Our robot scans the hall through a long slot round the front of its base, and the slot needs a window. The scanner works at 905 nm. It is a cylinder, 76 mm across at its top and 70 mm below, 205 mm ahead of the wheel axle, and it must see about 240 degrees without a blind spot. People shouldn't see it.

The slot is 36 mm high, from 214 to 250 over the floor. It runs round the front from 60 mm ahead of the axle on one side to the same place on the other. The cover is 3 mm thick. At the slot's middle its outside is 528 mm wide and reaches 285 mm ahead of the axle, in a rounded oblong that narrows upward. Behind the cover, at least 30 mm is free up to 258 mm over the floor. There a deck begins, whose edge comes within about 2 mm of the cover.

The window is wiped often, and carries no load. One per robot, 100 a year.

A blind spot would come from any joint or post, so the window is one piece round the whole front. It has to look black and still pass 905 nm. Cast acrylic with an infrared filter does both, and needs no paint, which would block the beam.

The shape curves round the base and also leans inward, so a strip bent cold wouldn't lie against the cover. I thermoform it on a polished tool, since marks on the surface would scatter the beam, and trim it.

It is 2 mm thick and follows the cover's inner face, with 0.15 mm left for adhesive. It is 48 mm high, which gives 6 mm of lap above and below the slot, and it runs 3 mm past each end. Its top edge stays 2 mm under the deck. Bonding from behind leaves no screw heads in the view, and the slot's edge hides the glue.

CAD program (build123d, mm):

```python
"""Lidar band. Of cast infrared filter acrylic, which looks black and passes 90% at the lidar's 905 nm; it is formed on a polished tool, and not painted."""

import math
from bisect import bisect
from functools import cache
from build123d import *

BODY = [
    (40, 269, -282, 256, 2.8), (80, 273, -290, 262, 2.8), (130, 273, -290, 262, 2.8), (200, 268, -288, 252, 2.8),
    (266, 257, -279, 234, 2.7), (330, 232, -258, 206, 2.6), (420, 190, -222, 163, 2.5), (500, 158, -189, 128, 2.5),
    (575, 146, -170, 110, 2.6), (700, 158, -174, 121, 2.7), (850, 173, -177, 141, 2.8), (1000, 182, -177, 157, 2.9),
    (1120, 178, -160, 157, 2.9), (1190, 149, -118, 134, 2.9), (1250, 103, -66, 93, 2.7), (1283, 74, -43, 71, 2.5)]
BELT = [(515, 160, -191, 126, 2.6), (552, 154, -184, 120, 2.6), (601, 153, -180, 118, 2.6), (650, 157, -180, 121, 2.6)]
WALL = 3
BOND = 0.15
BODY_STATIONS, BELT_STATIONS = range(40, 1301, 20), range(500, 661, 32)  # heights of the lofts' sections
BAND_Z, BAND_H, BAND_END, BAND_LAP = 232, 36, -60, 6
CUT = Mode.SUBTRACT


def sin(degrees):
    return math.sin(math.radians(degrees))


def cos(degrees):
    return math.cos(math.radians(degrees))


def block(x=(-400, 400), y=(-400, 400), z=(0, 1600)):
    return Solid.make_box(x[1] - x[0], y[1] - y[0], z[1] - z[0], Plane((x[0], y[0], z[0])))


def blend(rows, at):
    """The row at this place, on a curve through the rows that never overshoots them."""
    rates = [[(v - u) / (b[0] - a[0]) for u, v in zip(a, b)] for a, b in zip(rows, rows[1:])]
    slopes = [rates[0], *([2 * p * q / (p + q) if p * q > 0 else 0 for p, q in zip(a, b)] for a, b in zip(rates, rates[1:])), rates[-1]]
    if not rows[0][0] < at < rows[-1][0]:
        end = 0 if at <= rows[0][0] else -1
        return [v + s * (at - rows[end][0]) for v, s in zip(rows[end], slopes[end])]
    k = bisect([r[0] for r in rows], at) - 1
    h = rows[k + 1][0] - rows[k][0]
    t = (at - rows[k][0]) / h
    return [(1 + 2 * t) * (1 - t) ** 2 * a + t * (1 - t) ** 2 * h * p + t * t * (3 - 2 * t) * b + t * t * (t - 1) * h * q
            for a, b, p, q in zip(rows[k], rows[k + 1], slopes[k], slopes[k + 1])]


def rim(row, angle, middle=0):
    """The point of a row's outline at an angle from the front; the outline is widest at middle."""
    z, half, front, back, n = row
    r = (abs(sin(angle)) ** n + abs(cos(angle)) ** n) ** (-1 / n)
    return Vector(half * sin(angle) * r, middle + (front - middle if cos(angle) > 0 else middle - back) * cos(angle) * r, z)


def level_ring(z, angles, inset=0, rows=BODY):
    """Points and outward normals of the skin at one height, for a skin that lies inset further in."""
    below, row, above = (blend(rows, z + step) for step in (-0.5, 0, 0.5))
    normals = [(rim(row, a + 0.1) - rim(row, a - 0.1)).cross(rim(above, a) - rim(below, a)).normalized() for a in angles]
    return [(rim(row, a) - n * inset, n) for a, n in zip(angles, normals)]


def lofted(rings):
    return Solid.make_loft([Wire([Edge.make_spline(ring, periodic=True, parameters=list(range(len(ring) + 1)))]) for ring in rings])


@cache
def sections(belt):
    return [level_ring(z, [90 + 7.5 * k for k in range(48)], 0, BELT if belt else BODY) for z in (BELT_STATIONS if belt else BODY_STATIONS)]


def skin_rings(inset, belt=False):
    return [[p - Vector(n.X, n.Y) * (inset / (1 - n.Z ** 2)) for p, n in ring] for ring in sections(belt)]


@cache
def skin(inset=0, belt=False):
    """The body (or the belt) as one solid; inset is measured square to the skin."""
    return lofted(skin_rings(inset, belt))


def layer(outer, inner, within, belt=False):
    """What lies between two insets of the skin, inside the solid within."""
    return (skin(outer, belt) & within) - skin(inner, belt)


def prism(face, plane, start, end):
    """A sketch's face, laid on a plane and drawn out between two distances along its normal."""
    return Solid.extrude(plane.offset(start) * face, plane.z_dir * (end - start))


BAND_SPAN, BAND_HALF = (BAND_Z - BAND_H / 2 - BAND_LAP, BAND_Z + BAND_H / 2 + BAND_LAP), (-400, BAND_END + BAND_LAP / 2)


def formed(span, half=(-400, 400), windows=(), outer=0, inner=WALL):
    with BuildPart() as cover:
        add(layer(outer, inner, block(y=half, z=span)))
        if windows:
            add([prism(outline, plane, 0, 400) for outline, plane in windows], mode=CUT)
    return cover.part


BAND_INSET = (WALL + BOND, WALL + BOND + 2)

result = formed(BAND_SPAN, BAND_HALF, (), *BAND_INSET)
```
